- Job: turns the vertical shaft that carries a rescue robot's arm, 170 degrees each way.
- Datum: the shaft's axis, with z = 0 on the floor of the gear room.
- Shaft: 30 mm, with a keyseat for an 8 × 7 × 20 key centred at z = 16.
- Driving pinion: steel, module 1.5, 24 teeth, 63 mm from the axis, teeth from z = 10 to 22.
- Above: a ball bearing's lower face at z = 30. Its turning inner ring reaches out to 49 mm diameter.
- Room: 97 mm diameter up to z = 24, and 68 mm diameter above that.
- Torque: 12.4 N m rated, 24.7 N m peak.
- It must not creep down the shaft.
- Greased and enclosed. Three a year.

The centre distance fixes the ratio: 63 mm less the pinion's 18 mm pitch radius leaves 45 mm, so 60 teeth. At peak the teeth carry 24.7 / 0.045 = 549 N. Over a 12 mm face that is about 549 / (12 × 1.5 × 0.42) = 73 MPa at the root, which lets me use 7075 aluminium and save weight. Hard anodising protects the flanks against the steel pinion.

The blank is turned, its keyway broached and its teeth hobbed. A 46 mm hub runs from z = 1 to 30. It clears the floor by 1 mm and meets only the bearing's inner ring. An M5 set screw enters the hub below the teeth and stops the gear from sliding down. Eight 14 mm holes lighten the web.

The part in FreeCAD (millimetres):

```python
"""Turret gear. The gear room's floor, the brief's z = 0, is z = 116 here; there is a gap on +x."""

import math
import FreeCAD as App
import Part
from FreeCAD import Vector

KEYS = {3: (3, 1.8, 1.4), 4: (4, 2.5, 1.8), 5: (5, 3, 2.3), 6: (6, 3.5, 2.8), 8: (7, 4, 3.3), 10: (8, 5, 3.3), 12: (6, 3.9, 2.3)}
LEAD_IN = 0.5
DECK_T = 10
DECK_H = 150
SPUR_MODULE = 1.5
SPUR_TEETH = (24, 60)
SPUR_FACE = 12
SPUR_H = 126
SPUR_HUB_D = 46
SPUR_SET_H = 121.5
BASE_ROOM = 24
BASE_TOP = DECK_H - DECK_T
MAIN_BEARING_H = 146
TURRET_SEAT = 30
TURRET_KEY = (8, 20)


def polar(radius, angle):
    return radius * math.cos(math.radians(angle)), radius * math.sin(math.radians(angle))


def ring_of(pcd, count, first=0):
    return [polar(pcd / 2, first + 360 * k / count) for k in range(count)]


def seat(d, z0, z1):
    """A bore with a lead-in."""
    bore = Part.makeCylinder(d / 2, z1 - z0 - LEAD_IN, Vector(0, 0, z0))
    lead_in = Part.makeCone(d / 2, d / 2 + LEAD_IN, LEAD_IN, Vector(0, 0, z1 - LEAD_IN))
    return bore.fuse(lead_in)


def keyway(d, width, z0, z1):
    """A DIN 6885 keyway to cut into a bore, on +x."""
    return Part.makeBox(d / 2 + KEYS[width][2], width, z1 - z0, Vector(0, -width / 2, z0))


def flank(module, teeth, shift, backlash):
    """(radius, half the tooth's angle) from root to tip of a 20 degree involute tooth."""
    pressure, pitch = math.radians(20), module * teeth / 2
    base, root, tip = pitch * math.cos(pressure), pitch - module * (1.25 - shift), pitch + module * (1 + shift)
    half = (math.pi * module / 2 + 2 * shift * module * math.tan(pressure) - backlash) / (2 * pitch) + math.tan(pressure) - pressure

    def involute(r):
        a = math.acos(min(base / r, 1))
        return math.tan(a) - a

    return [(r, math.degrees(half - involute(r))) for r in (root + (tip - root) * k / 5 for k in range(6))]


def spline(points):
    curve = Part.BSplineCurve()
    curve.interpolate(points)
    return curve.toShape()


def gear_outline(module, teeth, backlash, first=0.0):
    """A spur gear's section, with a tooth at the angle first."""
    side, edges = flank(module, teeth, 0, backlash), []
    root, tip = side[0][0], side[-1][0]
    for k in range(teeth):
        middle = first + 360 * k / teeth
        up = [Vector(*polar(r, middle - a), 0) for r, a in side]
        down = [Vector(*polar(r, middle + a), 0) for r, a in reversed(side)]
        gap = Vector(*polar(root, middle + 180 / teeth), 0)
        following = Vector(*polar(root, middle + 360 / teeth - side[0][1]), 0)
        edges += [spline(up), Part.Arc(up[-1], Vector(*polar(tip, middle), 0), down[0]).toShape(),
                  spline(down), Part.Arc(down[-1], gap, following).toShape()]
    return Part.Face(Part.Wire(edges))


SPUR_HUB_H = BASE_TOP - BASE_ROOM + 1

outline = gear_outline(SPUR_MODULE, SPUR_TEETH[1], 0.08, 180 / SPUR_TEETH[1])
gear = outline.translated(Vector(0, 0, SPUR_H)).extrude(Vector(0, 0, SPUR_FACE))

hub = Part.makeCylinder(SPUR_HUB_D / 2, MAIN_BEARING_H - SPUR_HUB_H, Vector(0, 0, SPUR_HUB_H))
hub = hub.makeChamfer(LEAD_IN, [e for e in hub.Edges if isinstance(e.Curve, Part.Circle)])

part = gear.fuse(hub).removeSplitter()
part = part.cut(seat(TURRET_SEAT, SPUR_HUB_H, MAIN_BEARING_H))
part = part.cut(keyway(TURRET_SEAT, TURRET_KEY[0], SPUR_HUB_H, MAIN_BEARING_H))
for x, y in ring_of(63, 8):
    part = part.cut(Part.makeCylinder(14 / 2, SPUR_FACE, Vector(x, y, SPUR_H)))
part = part.cut(Part.makeCylinder(5 / 2, 10, Vector(-SPUR_HUB_D / 2, 0, SPUR_SET_H), Vector(1, 0, 0)))

result = part.removeSplitter()
Part.show(result)
```
